Lower deck of a six-rotor sprayer, 300 a year, in rain and spray. Millimetres from its centre; arms every 60° from +x.

- Arm seats, 70 wide, ending at radius 234: at radii 135 and 227, M4 screws 26 either side of the arm's axis and a 6 mm pin on it, pushing up to 1.7 kN.
- Leg sockets: M6 at (±119.4, ±97.4) and (±131.4, ±85.4). Their 25 mm legs, leaning 27.5°, cross at (±148, ±114) and arrive sideways.
- M4: battery tray (±116; 76, 160, 180), cable clamp (-119, 135).
- M3: cover (±55, ±206.1); circuit board, radius 64 at 30, 150, 210, 330°; hose tees, radius 216 at 0, 180, 240, 300°.
- Grommets: 54 x 26 at (0, -5), 10 at (136, 150). 21 mm socket at (160, 52), flat 9.7 out toward 60°.
- Cover's rim: (±74, ±217), (±148, ±174), (±212, ±42), dented 3 between the last two; wall 1.9, sponge inside.

This plate ties six arms, four legs and the battery together, and its largest loads, those from the pins, lie in its plane. A flat sheet suits that, so it is laser cut from 3 mm 6061-T6 and anodised against the spray.

The pins bear hardest on it: 1.7 kN on a 6 mm hole through 3 mm is 94 MPa, well under the sheet's yield. Their holes are reamed to 6 mm, because the pins locate the seats. Screw holes have normal clearance.

The edge runs 5 mm inside the cover's rim. With the 1.9 mm wall off, that leaves 3.1 mm for the sponge. At each arm the plate reaches out to radius 234, the full depth of the seat, with 4 mm radii in the inner corners.

The legs arrive from the sides with their sockets on, so each gets a 30 mm notch that is open outward, not a closed hole. The 21 mm socket's hole has a flat, which keeps it from turning while its nut is tightened.

CAD program (CadQuery, mm):

```python
"""Bottom plate."""

import math
import cadquery as cq


def sin(degrees): return math.sin(math.radians(degrees))


def cos(degrees): return math.cos(math.radians(degrees))


SIDES = (1, -1)
CLEAR = {3: 3.4, 4: 4.5, 5: 5.5, 6: 6.6}  # ISO 273 clearance holes
ARMS = range(6)
PLATE_T = 3
SEAT_W = 70
SEAT_T = 14
SEAT_R = (135, 227)  # inner and outer seat
SEAT_BOLT_Y = 26
PEG_END = 6
EAR_R = SEAT_R[1] + SEAT_T / 2
PLATE_GAP = 5
PLATE_CORNER = 4
MAIN_LEAD_Y = -5
LEAD_OPENING = (54, 26)
HARNESS_AT, HARNESS_WAY, HARNESS_THREAD, HARNESS_FLAT, HARNESS_PLAY = (160, 52), 60, (21, 1, 16), 9.7, 0.3  # SP21 panel socket in a hole with one flat
COAX_AT = (136, 150)
COAX_HOLE = 10
CANOPY_CORNERS = [(74, 217), (148, 174), (212, 42)]  # one quarter of the rim
CANOPY_WALL = 1.9
SCALLOP_AT = (180, 108)
SCALLOP_R = 60
SCALLOP_DEPTH = 3
SCALLOP_WAY = 26
NOSE_Y = CANOPY_CORNERS[0][1]
BLOCK_X = 55
BLOCK_Y = NOSE_Y - CANOPY_WALL - 9
LEG_TOP = (148, 114)
LEG_WAY = 45
LEG_SCREW = (-32, 8.5)
LEG_SCREW_D = 6
LEG_NOTCH = 30
TEE_R = 230
TEE_EAR = 14
TEE_ARMS = (0, 3, 4, 5)
BATTERY_Y = 225
TRAY_SCREW_X = 116
TRAY_SCREW_Y = (-149, -65, -45)
CLAMP_AT = (-119, 135)
BOARD_SCREWS = [(64 * cos(a), 64 * sin(a)) for a in (30, 150, 210, 330)]


def quarters(points):
    """A closed outline from one quarter of it."""
    half = [*points, *[(x, -y) for x, y in points[::-1]]]
    return [*half, *[(-x, y) for x, y in half[::-1]]]


def turned(x, y, angle):
    """A point turned about the origin."""
    return (x * cos(angle) - y * sin(angle), x * sin(angle) + y * cos(angle))


def leg_hole(end, side, screw_side):
    """The place of one leg screw."""
    x, y = turned(LEG_SCREW[0], screw_side * LEG_SCREW[1], side * LEG_WAY)
    return turned(LEG_TOP[0] + x, side * LEG_TOP[1] + y, end)


def hollow_corner(edge):
    """Whether an upright edge is where the side of an arm meets the rim."""
    x, y = edge.Center().x, edge.Center().y
    on_side = any(abs(abs(turned(x, y, -60 * k)[1]) - SEAT_W / 2) < 0.01 for k in range(3))
    return on_side and math.hypot(x, y) < EAR_R - 1


ENDS = (0, 180)
SEAT_HOLES = [turned(r, s * SEAT_BOLT_Y, 60 * k) for k in ARMS for r in SEAT_R for s in SIDES]
PEG_HOLES = [turned(r, 0, 60 * k) for k in ARMS for r in SEAT_R]
LEG_HOLES = [leg_hole(a, s, t) for a in ENDS for s in SIDES for t in SIDES]
TRAY_HOLES = [(s * TRAY_SCREW_X, y) for s in SIDES for y in TRAY_SCREW_Y]
BLOCKS = [turned(s * BLOCK_X, BLOCK_Y, a) for a in ENDS for s in SIDES]
TEE_HOLES = [turned(TEE_R - TEE_EAR, 0, 60 * k) for k in TEE_ARMS]


def rim_plate(inset):
    """A plate in the shape of the canopy's rim, drawn in by inset, with its four scallops."""
    out = SCALLOP_R - SCALLOP_DEPTH
    x, y = SCALLOP_AT[0] + out * cos(SCALLOP_WAY), SCALLOP_AT[1] + out * sin(SCALLOP_WAY)
    return (
        cq.Workplane("XY")
        .polyline(quarters(CANOPY_CORNERS)[::-1])
        .close()
        .offset2D(-inset, "intersection")
        .extrude(PLATE_T)
        .rarray(2 * x, 2 * y, 2, 2)
        .circle(SCALLOP_R + inset)
        .cutBlind(PLATE_T)
    )


def socket_hole(play=0):
    """The tank socket's barrel, with the flat that keeps it from turning."""
    r = (HARNESS_THREAD[0] + play) / 2
    flat = HARNESS_FLAT + play / 2
    half = math.sqrt(r**2 - flat**2)
    return (
        cq.Workplane("XY")
        .moveTo(flat, half)
        .threePointArc((-r, 0), (flat, -half))
        .close()
        .extrude(PLATE_T)
        .rotate((0, 0, 0), (0, 0, 1), HARNESS_WAY)
        .translate((*HARNESS_AT, 0))
    )


plate = rim_plate(PLATE_GAP)
for k in range(3):
    arm = cq.Workplane("XY").box(2 * EAR_R, SEAT_W, PLATE_T, centered=(True, True, False))
    plate = plate.union(arm.rotate((0, 0, 0), (0, 0, 1), 60 * k))
plate = plate.edges("|Z").filter(hollow_corner).fillet(PLATE_CORNER)

# the legs slide in from the sides
plate = (
    plate.pushPoints([(a * (LEG_TOP[0] + 1.5 * LEG_NOTCH), s * (LEG_TOP[1] + 1)) for a in SIDES for s in SIDES])
    .slot2D(4 * LEG_NOTCH, LEG_NOTCH)
    .cutBlind(PLATE_T)
)

for places, d in (([*SEAT_HOLES, *[(x, y + BATTERY_Y) for x, y in TRAY_HOLES], CLAMP_AT], CLEAR[4]), (LEG_HOLES, CLEAR[LEG_SCREW_D]), (PEG_HOLES, PEG_END),
                  (BLOCKS + TEE_HOLES + BOARD_SCREWS, CLEAR[3]), ([COAX_AT], COAX_HOLE)):
    plate = plate.pushPoints(places).circle(d / 2).cutBlind(PLATE_T)

plate = plate.pushPoints([(0, MAIN_LEAD_Y)]).slot2D(*LEAD_OPENING).cutBlind(PLATE_T)
plate = plate.cut(socket_hole(HARNESS_PLAY))

result = plate
```
